Design the lid over the electronics hatch of a tracked robot. Origin: the hatch's centre on the deck; y to the rear.

- Hatch: 144 x 104 mm, corners of 8.5; watertight to IP67.
- Deck threads, M4: (0, ±63), (±76, ±63), (±84, 0), (±84, 150).
- Underneath: a computer (15 W, base 84 x 56) at x = 30 and a contactor (4 W) at x = -38, each with M3 screws at y = ±38. Both must lose their heat through the lid. A stack of boards hangs on four M3 studs, 6 mm long, at (±62, ±39).
- On top: a flat-bottomed battery, 210 x 290 mm and 8.6 kg, centred at y = 88. It has M5 screws at (±112, -37) and (±112, 133), and 8 mm guide pins at (-95, -33) and (95, -16). Its socket, 22 mm across with a 28 mm flange 3 thick, sits at (-8, 0).
- Room: a box stands at y = -70, and tracks run at x = ±138.

Eighty a year.

The lid is at once a seal, a heat path and a battery tray, so it is one 10 mm plate of 6061-T6, milled from both sides.

Ten millimetres lets the M3 threads underneath end blind, with about 2 mm left above the deepest, so they cannot leak. The battery's screws and pins go right through, but they lie outside the seal. Only the socket's bore goes through inside the seal, and the socket is glued in all round to close it. That seal is a 2 mm cord in a groove 1.55 deep, squeezed by 22%, and it runs 4 mm outside the hatch's edge.

Ten countersunk M4 screws leave the top flat for the battery. Five pockets from above, down to a 3 mm floor, take out about 0.4 kg. They keep clear of every thread and of the socket's seat. The underside stays flat, so that the bases of computer and contactor lie against it.

The model, in FreeCAD:

```python
"""Deck lid. Here y counts from the robot's front axle, so the hatch's centre lies at y = 238; z = 0 is the underside, on the deck."""

import FreeCAD as App
import Part
from FreeCAD import Vector

WHEELBASE = 400
LID_T = 10
HATCH_X = 72
HATCH_Y0 = 186
HATCH_Y1 = 290
BOX_Y1 = 168
CORD_DEPTH = 1.55
CORD_W = 2.6
BATTERY_Y = 326
STACK_X = 62
STACK_Y = 39
COMPUTER_AT = -30
SOCKET_AT = 8
CONTACTOR_AT = 38
DOWEL_FIT = 0.02
COMPUTER = (84, 56, 26)
PITCH = {2: 0.4, 2.5: 0.45, 3: 0.5, 4: 0.7, 5: 0.8, 6: 1, 8: 1.25, 10: 1.5}
CLEARANCE = {2: 2.4, 2.5: 2.9, 3: 3.4, 4: 4.5, 5: 5.5, 6: 6.6, 8: 9, 10: 11}


def corners(u, v, at=(0, 0)):
    return [(at[0] + a * u, at[1] + b * v) for a, b in ((1, 1), (-1, 1), (-1, -1), (1, -1))]


def slab(x0, x1, y0, y1, z0, z1, r):
    """A plate with rounded upright edges."""
    box = Part.makeBox(x1 - x0, y1 - y0, z1 - z0, Vector(x0, y0, z0))
    return box.makeFillet(r, [e for e in box.Edges if e.BoundBox.ZLength > (z1 - z0) / 2])


def holes(points, d, depth):
    """Holes down from the lid's top."""
    return [Part.makeCylinder(d / 2, depth, Vector(x, y, LID_T), Vector(0, 0, -1)) for x, y in points]


def countersink(points, m, depth):
    """Clearance holes for ISO 10642 heads."""
    height = 0.62 * m + 0.5
    heads = [Part.makeCone(m / 2, 1.12 * m + 0.5, height, Vector(x, y, LID_T + 0.5 - height)) for x, y in points]
    return holes(points, CLEARANCE[m], depth) + heads


def tap(points, m, start, tip):
    """Blind threads up from the underside, "start" under the seats, for screws that end "tip" under them."""
    depth = tip - start + 1.6 * PITCH[m]
    core = round(m - PITCH[m] + 0.001, 1) if m != 2.5 else 2.05
    return [
        Part.makeCylinder(d / 2, h, Vector(x, y, 0))
        for x, y in points
        for d, h in ((m, depth), (core, depth + 2 * PITCH[m]))
    ]


def unit_screws(size):
    return [s * (size[0] / 2 - 4) for s in (-1, 1)]


HATCH_Y = (HATCH_Y0 + HATCH_Y1) / 2
BATTERY_SOCKET = (-SOCKET_AT, HATCH_Y)
BATTERY_SCREWS = [(x, BATTERY_Y + y) for x in (-112, 112) for y in (-125, 45)]
BATTERY_PINS = [(-95, 205), (95, 222)]  # they guide the pack onto its socket, and let it on one way round only


def hatch_outline(grow=0):
    return slab(-HATCH_X - grow, HATCH_X + grow, HATCH_Y0 - grow, HATCH_Y1 + grow, 0, CORD_DEPTH, 8.5 + grow)


LID_SCREWS = [*[(x, y) for x in (-76, 0, 76) for y in (HATCH_Y0 - 11, HATCH_Y1 + 11)], *[(x, y) for x in (-84, 84) for y in (HATCH_Y, 388)]]
STACK_POSTS = corners(STACK_X, STACK_Y, (0, HATCH_Y))
LID_UNITS = [(-x, HATCH_Y) for x in (COMPUTER_AT, CONTACTOR_AT)]

lid = slab(-120, 120, BOX_Y1 + 1, WHEELBASE, 0, LID_T, 6)

cuts = []
for x0, x1, y0, y1 in ((-56, -28, 208, 268), (12, 56, 208, 268), (-74, 74, 310, 392), (-104, -84, 254, 378), (84, 104, 254, 378)):
    cuts.append(slab(x0, x1, y0, y1, 3, LID_T, 8.5))
cuts.append(hatch_outline(4 + CORD_W / 2).cut(hatch_outline(4 - CORD_W / 2)))
cuts += countersink(LID_SCREWS, 4, LID_T)
cuts += holes(BATTERY_SCREWS, 5, LID_T)
cuts += holes(BATTERY_PINS, 8 - DOWEL_FIT, LID_T)
cuts += tap(STACK_POSTS, 3, 0, 6)
for x, y in LID_UNITS:
    cuts += tap([(x, y + v) for v in unit_screws(COMPUTER)], 3, 3, 8)
cuts += holes([BATTERY_SOCKET], 22, LID_T)
cuts += holes([BATTERY_SOCKET], 28.5, 3)

for tool in cuts:
    lid = lid.cut(tool)

result = lid.removeSplitter()
Part.show(result)
```
